- Last housing of a robot arm: joins the final drive to the tool flange and shelters a circuit board. Datum: the seam with the arm, z outward.
- Drive flange: 62 across, ends at z = 8; six M4 threads and a 4 mm dowel on a 36 circle; leads through its middle. The arm's mouth round it is 80.4 across, its skin 88.
- Tool flange: 88 across, seats at z = 46 with a 66 mm pilot 2 deep; four M4 screws on a 77 circle reach in 7.
- Board: 64 across, underside at z = 23, two M3 holes 52 apart, on 10 mm standoffs.
- An M8 x 1 signal socket goes through the side at z = 35; its flat rim, 12 across, bears on the outside.
- 7 kg beyond the flange; 70 N m peak twist.
- Dust must stay out. 100 a year.

All the main faces share one axis, so the head is turned from 6061-T6 bar, then drilled and tapped.

It is a cup 88 mm across, flush with the arm. The floor lies between z = 8 and 13: it seats on the drive flange below, and 10 mm standoffs on it bring the board to 23. Six M4 screws at 5.8 kN hold it by friction with 6 × 5,800 × 0.15 × 0.018 = 94 N m, against a peak of 70. A 28 mm hole passes the leads.

The bore of 66 mm clears the board and takes the flange's pilot. That leaves an 11 mm wall, and the 77 mm screw circle runs along its middle, with 3.5 mm of metal on each side of the M4 threads.

The socket's hole sits 13° round from the nearest of those threads and clears it by over 2 mm. On the bare round side the socket's flat rim would touch only along a line and gape by 0.4 mm at its edges, which lets dust in. So the hole has a spot face 13 mm across and 0.5 mm deep, on which the rim bears all round. A 75 mm spigot enters the arm's mouth and leaves room for a lip seal.

The model, in CadQuery:

```python
"""Tool head."""

import math
import cadquery as cq

PITCH = {4: 0.7}
TAP_DRILL = {4: 3.3}
CLEAR = {4: 4.5}
LEAD_IN = 0.5

# The small drive. The output looks along +z, and the seam between the links is z = 0.
RING_D = 80  # crossed roller bearing and housing flange
SPLINE_D = 60
OUT_H = 8
LINK_PCD, LINK_SCREWS, LINK_SCREW = 36, 6, 4
WEB_H, WEB_BORE = 5, 28
DOWEL = 4
OUT_D = SPLINE_D + 2
SPIGOT_D = RING_D - 5
Z_WEB = OUT_H + WEB_H

SEAM = 0.5  # each link stands back so far from the seam
SPIGOT_H = 5
HEAD_D, HEAD_H, HEAD_BORE, HEAD_PCD = 88, 46, 66, 77
TOOL_BOARD_PITCH = 52
SOCKET_Z = 35
SOCKET_ANGLE = 122
SOCKET_FACE_D, SOCKET_FACE_H = 13, 0.5  # spot face, so that the socket's flat rim bears all round


def polar(r, angle):
    return r * math.cos(math.radians(angle)), r * math.sin(math.radians(angle))


def drilled_depth(size, thread):
    return thread + 2 * PITCH[size]


HEAD_PROFILE = [
    (HEAD_BORE / 2, HEAD_H),
    (HEAD_D / 2, HEAD_H),
    (HEAD_D / 2, SEAM),
    (SPIGOT_D / 2, SEAM),
    (SPIGOT_D / 2, -SPIGOT_H),
    (OUT_D / 2, -SPIGOT_H),
    (OUT_D / 2, OUT_H),
    (WEB_BORE / 2, OUT_H),
    (WEB_BORE / 2, Z_WEB),
    (HEAD_BORE / 2, Z_WEB),
]
WEB_PLANE = cq.Workplane("XY", origin=(0, 0, Z_WEB))
TOP_PLANE = cq.Workplane("XY", origin=(0, 0, HEAD_H))
SOCKET_PLANE = cq.Workplane(
    cq.Plane(
        origin=(*polar(HEAD_D / 2, SOCKET_ANGLE), SOCKET_Z),
        xDir=(0, 0, 1),
        normal=(*polar(1, SOCKET_ANGLE), 0),
    )
)

head = cq.Workplane("XZ").polyline(HEAD_PROFILE).close().revolve(360, (0, 0, 0), (0, 1, 0))

# Lead-ins: web bore, both ends, and the lower rim
head = head.edges(cq.selectors.RadiusNthSelector(0)).chamfer(LEAD_IN)
head = head.faces("<Z or >Z").edges().chamfer(LEAD_IN)
head = head.edges(cq.selectors.RadiusNthSelector(-1)).edges("<Z").chamfer(LEAD_IN)

# Link screws, dowel and tool board
head = head.copyWorkplane(WEB_PLANE).polarArray(LINK_PCD / 2, 0, 360, LINK_SCREWS).hole(CLEAR[LINK_SCREW], Z_WEB)
head = head.copyWorkplane(WEB_PLANE).pushPoints([(0, LINK_PCD / 2)]).hole(DOWEL, Z_WEB)
head = head.copyWorkplane(WEB_PLANE).rarray(TOOL_BOARD_PITCH, 1, 2, 1).hole(3, Z_WEB)

# Blind tapped holes in the top
head = (
    head.copyWorkplane(TOP_PLANE)
    .polarArray(HEAD_PCD / 2, 45, 360, 4)
    .cboreHole(TAP_DRILL[4], 4, 9, drilled_depth(4, 9))
)

# Socket through the wall
head = (
    head.copyWorkplane(SOCKET_PLANE)
    .pushPoints([(0, 0)])
    .cboreHole(8, SOCKET_FACE_D, SOCKET_FACE_H, (HEAD_D - HEAD_BORE) / 2 + 2)
)

result = head
```
